Left door post for the air shower's double doors, seen from outside. It carries one leaf and gives it a stop to close against.

Datum: x left from the door's centreline, y up from the floor, z inward from the frame's outside face.

- Leaf: edge at x = 713, 50 mm thick, outside face at z = 0. Its seal needs a 6 mm gap behind it. The clear opening must reach x = 700.
- Three hinges: M5 screws at z = 25, in threes 22 mm apart, about y = 192, 1,327 and 1,757. Tapped plates go behind them.
- Leaf weight 40 x 9.81 = 392 N; top hinge pull 392 x 358 / 1,565 = 90 N.
- A flat strip with its outer face at x = 748 closes the post toward the case. Five M5 bolts with 11.8 mm flanges hold it, at z = 30, y = 80, 545, 1,010, 1,475 and 1,940, driven from the doorway.
- The header is 90 mm deep; the roof rests at y = 2,050.

400 a year, wiped with alcohol.

Face, rebate and stop come from one strip of 1.5 mm DC01, laser-cut and folded four times, so the sides that people see and wipe have no seams. It is powder-coated with the welded frame.

From the case the section runs 30 mm across the face, which leaves 5 mm beside the leaf's edge. It then goes 56 mm in, for the 50 mm leaf and its 6 mm seal gap. An 18 mm step forms the stop at x = 700 and overlaps the leaf by 13 mm. The last sides complete the 90 mm depth of the header and return to the case.

The side toward the case stays open until the hinges' tapped plates are welded in. They are needed because 1.5 mm of sheet holds less than two turns of an M5 thread. The nine hinge holes are therefore plain, 5.5 mm wide.

Five 16 mm holes in the rebate let the 11.8 mm bolt flanges and a socket through to the closing strip.

The model, in CadQuery:

```python
"""Left jamb. Here x runs right and z outward, both against the brief's datum, so the post lies at negative x and z."""

import cadquery as cq

WIDTH = 2000
CASE = 250  # thickness of a side case
CHAMBER = WIDTH - 2 * CASE
CEILING = 2050
STOUT = 1.5
BEND = 3  # inside radius on the long panels and frames
CLEAR = {3: 3.4, 4: 4.5, 5: 5.5, 6: 6.6, 8: 9, 10: 12}  # clearance holes
PACKER_T = 2
SPAN = CHAMBER - 2 * PACKER_T  # over a door frame or roof tray


def row(pitch, count, middle=0):
    return [middle + pitch * (k - (count - 1) / 2) for k in range(count)]


FRAME_FACE, FRAME_DEEP, REBATE = 32, 90, 56
JAMB_X = CHAMBER / 2 - FRAME_FACE
PASSAGE = (1400, 1950)  # between the stops
JAMB_SCREW_YS, JAMB_SCREW_Z = row(465, 5, 1010), -30
PLUG = 16  # hole for the socket in front of each frame bolt
LEAF_T = 50
HINGE_YS = (225, 1360, 1790)
KNUCKLE = 65
BUSH_FLANGE = 1
KNUCKLE_Y = (KNUCKLE + BUSH_FLANGE) / 2


def holes(d, spots, reach=5):
    """Cutters across the face of the jamb, on which spots are (z, y)."""
    face = cq.Workplane("ZY", origin=(-JAMB_X, 0, 0))
    return face.pushPoints(spots).circle(d / 2).extrude(reach, both=True)


def make_left_jamb():
    back, reveal, stop = -SPAN / 2, -JAMB_X, -PASSAGE[0] / 2
    # the two skins of the folded strip, as (x, z)
    front = [
        (back, 0),
        (reveal, 0),
        (reveal, -REBATE),
        (stop, -REBATE),
        (stop, -FRAME_DEEP),
        (back, -FRAME_DEEP),
    ]
    rear = [
        (back, -STOUT),
        (reveal - STOUT, -STOUT),
        (reveal - STOUT, -REBATE - STOUT),
        (stop - STOUT, -REBATE - STOUT),
        (stop - STOUT, -FRAME_DEEP + STOUT),
        (back, -FRAME_DEEP + STOUT),
    ]
    jamb = cq.Workplane("XZ").polyline(front + rear[::-1]).close().extrude(-CEILING)

    # only the corner between reveal and stop is bent the other way
    inside = [rear[1], front[2], rear[3], rear[4]]
    outside = [front[1], rear[2], front[3], front[4]]
    for corners, radius in ((inside, BEND), (outside, BEND + STOUT)):
        for x, z in corners:
            corner = cq.selectors.NearestToPointSelector((x, CEILING / 2, z))
            jamb = jamb.edges("|Y").edges(corner).fillet(radius)

    plugs = [(JAMB_SCREW_Z, y) for y in JAMB_SCREW_YS]
    flap_screws = [(-LEAF_T / 2, y) for hinge_y in HINGE_YS for y in row(22, 3, hinge_y - KNUCKLE_Y)]
    return jamb.cut(holes(PLUG, plugs)).cut(holes(CLEAR[5], flap_screws))


result = make_left_jamb()
```
